The side walls of a combat robot's walking unit must stay parallel when an opponent rams them. This part closes an end of the unit and holds the walls apart.

- The walls are 54.6 mm apart and 6.35 mm thick.
- Each has two open slots in its end edge, 12.9 mm high, 6.35 mm deep and 39.4 mm apart between centres.
- In the middle of each slot's floor the outer wall has a plain 3 mm hole, and the inner wall an M3 thread. Both run along the robot.
- Moving legs come within 11 mm of the slots' floors.
- Side load on the unit: 133 N.
- Every gram counts against a class limit.
- Three a year.

The body fits between the walls and takes the side load in its own plane. Tabs in the slots locate it, and the fasteners keep it from backing out and the walls from spreading. The plate is 6.35 mm 6061, flush with the slots, and laser-cut with four tabs 12.7 mm high. Over the tabs it measures 67.3 mm.

One pair of tabs has 3 mm holes for spring pins into the outer wall. The other has 3.2 mm holes for M3 screws into the inner one. These are drilled, as they are too small for the beam.

Arcs cut 14.5 mm into the top and bottom edges narrow the body from 52.1 to 23.1 mm at its middle. A pocket 4.5 mm deep leaves a 1.85 mm floor inside a 2 mm rim. Six 3 mm holes go through that floor.

The part in FreeCAD (millimetres):

```python
"""End plate. Its tabs toward +x lie in the outer wall, and its pocket is on top."""

import math

import FreeCAD as App
import Part
from FreeCAD import Vector

POD_GAP = 54.6
PLATE_T = 6.35
TAB_H = 12.7
TAB_PITCH = 39.4
END_SCALLOP = 14.5
END_HOLE_PITCH, END_HOLE_D = (16, 13), 3
SPRING_PIN_D = 3
POCKET_R = 3.3  # corner of the lightening pockets
PLATE_RIM = 2
END_POCKET_DEPTH = 4.5  # from the top face
TAB_Y = (POD_GAP + PLATE_T) / 2
END_HOLES = [(k * END_HOLE_PITCH[0], way * END_HOLE_PITCH[1] / 2) for k in (-1, 0, 1) for way in (-1, 1)]

height = TAB_PITCH + TAB_H
scallop_r = ((POD_GAP / 2) ** 2 + END_SCALLOP**2) / (2 * END_SCALLOP)
scallop_y = height / 2 + scallop_r - END_SCALLOP  # centre of the scallop's arc


def end_plate_body():
    """What lies between the unit's two walls."""
    x, y = POD_GAP / 2, height / 2
    dip = y - END_SCALLOP
    return Part.Face(Part.Wire([
        Part.LineSegment(Vector(x, -y, 0), Vector(x, y, 0)).toShape(),
        Part.Arc(Vector(x, y, 0), Vector(0, dip, 0), Vector(-x, y, 0)).toShape(),
        Part.LineSegment(Vector(-x, y, 0), Vector(-x, -y, 0)).toShape(),
        Part.Arc(Vector(-x, -y, 0), Vector(0, -dip, 0), Vector(x, -y, 0)).toShape(),
    ]))


def end_plate_pocket():
    # centre of the rounded corner at +x, +y
    cx = POD_GAP / 2 - PLATE_RIM - POCKET_R
    cy = scallop_y - math.sqrt((scallop_r + PLATE_RIM + POCKET_R) ** 2 - cx**2)
    # the corner runs from the side, at angle 0, to the scallop's arc
    turn = math.atan2(scallop_y - cy, -cx)
    dip = scallop_y - scallop_r - PLATE_RIM

    def corner(angle, sx, sy):
        return Vector(sx * (cx + POCKET_R * math.cos(angle)), sy * (cy + POCKET_R * math.sin(angle)), 0)

    edges = []
    for s in (1, -1):
        edges += [
            Part.LineSegment(corner(0, s, -s), corner(0, s, s)).toShape(),
            Part.Arc(corner(0, s, s), corner(turn / 2, s, s), corner(turn, s, s)).toShape(),
            Part.Arc(corner(turn, s, s), Vector(0, s * dip, 0), corner(turn, -s, s)).toShape(),
            Part.Arc(corner(turn, -s, s), corner(turn / 2, -s, s), corner(0, -s, s)).toShape(),
        ]
    return Part.Face(Part.Wire(edges))


part = end_plate_body().extrude(Vector(0, 0, PLATE_T))
tabs = [
    Part.makeBox(PLATE_T, TAB_H, PLATE_T, Vector(x - PLATE_T / 2, y - TAB_H / 2, 0))
    for x in (-TAB_Y, TAB_Y)
    for y in (-TAB_PITCH / 2, TAB_PITCH / 2)
]
part = part.multiFuse(tabs).removeSplitter()

pocket = end_plate_pocket().translated(Vector(0, 0, PLATE_T))
part = part.cut(pocket.extrude(Vector(0, 0, -END_POCKET_DEPTH)))

holes = [Part.makeCylinder(END_HOLE_D / 2, PLATE_T, Vector(x, y, 0)) for x, y in END_HOLES]
for x, d in ((TAB_Y, SPRING_PIN_D), (-TAB_Y, 3.2)):
    for y in (-TAB_PITCH / 2, TAB_PITCH / 2):
        holes.append(Part.makeCylinder(d / 2, PLATE_T, Vector(x, y, 0)))

result = part.cut(holes)
Part.show(result)
```
